- Connects two coils of the same phase, a quarter turn apart, at the rear of a motor's stator.
- Datum: the motor's axis, with x through the first coil's tooth. Coil tails are flat wire, 6 x 1.4 mm, standing parallel to the axis.
- First tail: middle at x = 72.5, y = 11.75, its broad face square to x. Join its inner face.
- Second tail: middle at x = 11.75, y = 56.5, its broad face square to y. Join its outer face.
- Eight more links of the same shape lie in the same layer, each turned 30° from the last, and none may touch.
- Current: 54.7 A continuously, 130 A at peak.
- Room: between radii of 49 and 77 mm, 6.5 mm high.
- 36,000 a year, in a winding at up to 155 °C.

The link starts far out and ends further in, and that lets all nine share one layer. Each spirals inward by about 13 mm over its quarter turn and passes inside the next one, with at least 3 mm between them.

It is copper wire of the coils' own section, 6 x 1.4 mm. At 54.7 A it carries 54.7 / 8.4 = 6.5 A/mm², no more than the coils. It stands on edge, 6 mm high, so every bend goes the easy way across the 1.4 mm.

Three bends make up the 90°: 38° at 4 mm radius leaves the first tail, 32° at 30 mm follows the ring, and 20° at 4 mm meets the second tail. Straights of about 26 and 24 mm lie between them. Each end runs straight for 7.5 mm, which covers the tail's full 6 mm for soldering.

The model, in build123d:

```python
"""Coil link."""

import math
from build123d import *

TOOTH_W = 14.5
SHOE_BACK = 53
WIRE_W, WIRE_T, WIRE_PITCH, TURNS = 6, 1.4, 1.6, 11  # flat wire, wound on edge between flanges that hold its swelling to 0.08; its enamel adds 0.12
BOBBIN_WALL = 1
BOBBIN_PLAY = 0.25
BOBBIN_TUBE = TOOTH_W + 2 * (BOBBIN_PLAY + BOBBIN_WALL)  # at its free end
INNER_CHEEK_T = 2.5
COIL_R = (BOBBIN_TUBE + WIRE_W) / 2 + BOBBIN_PLAY
COIL_START = SHOE_BACK + INNER_CHEEK_T + WIRE_T / 2 + 0.3
COIL_END = COIL_START + (TURNS - 1) * WIRE_PITCH
LINK_BENDS = [(38, 4), (32, 30), (20, 4)]  # angle and radius; a link reaches the third coil on
LINK_LAP = WIRE_W + 1.5


def polar(radius, angle):
    return radius * math.cos(math.radians(angle)), radius * math.sin(math.radians(angle))


def walk(start, feeds, bends):
    """Follows flat wire that starts along +y and bends to the left: its end, and the centre and heading of each bend."""
    (x, y), heading, turns = start, 90, []
    for feed, (angle, radius) in zip(feeds, [*bends, (0, 0)]):
        x, y = x + polar(feed, heading)[0], y + polar(feed, heading)[1]
        cx, cy = x + polar(radius, heading + 90)[0], y + polar(radius, heading + 90)[1]
        turns.append(((cx, cy), heading))
        heading += angle
        x, y = cx + polar(radius, heading - 90)[0], cy + polar(radius, heading - 90)[1]
    return (x, y), turns


def link_path():
    """Start and straights of a link: from inside one coil's outer tail to outside the inner tail of the third coil on."""
    start, end = (COIL_END - WIRE_T, COIL_R - WIRE_W / 2), (COIL_R - WIRE_W / 2, COIL_START + WIRE_T)
    (x, y), turns = walk(start, [LINK_LAP, 0, 0, LINK_LAP], LINK_BENDS)
    (ax, ay), (bx, by), dx, dy = polar(1, turns[1][1]), polar(1, turns[2][1]), end[0] - x, end[1] - y
    return start, [LINK_LAP, (dx * by - dy * bx) / (ax * by - ay * bx), (ax * dy - ay * dx) / (ax * by - ay * bx), LINK_LAP]


def bent_wire(start, feeds, bends):
    with BuildPart() as wire:
        with BuildLine():
            line = PolarLine(start, feeds[0], 90)
            for (angle, radius), feed in zip(bends, feeds[1:]):
                arc = JernArc(line @ 1, line % 1, radius, angle)
                line = PolarLine(arc @ 1, feed, direction=arc % 1)
        with BuildSketch(Plane.XZ.offset(-start[1])):
            with Locations((start[0], WIRE_W / 2)):
                Rectangle(WIRE_T, WIRE_W)
        sweep()
    return wire.part


result = bent_wire(*link_path(), LINK_BENDS)
```
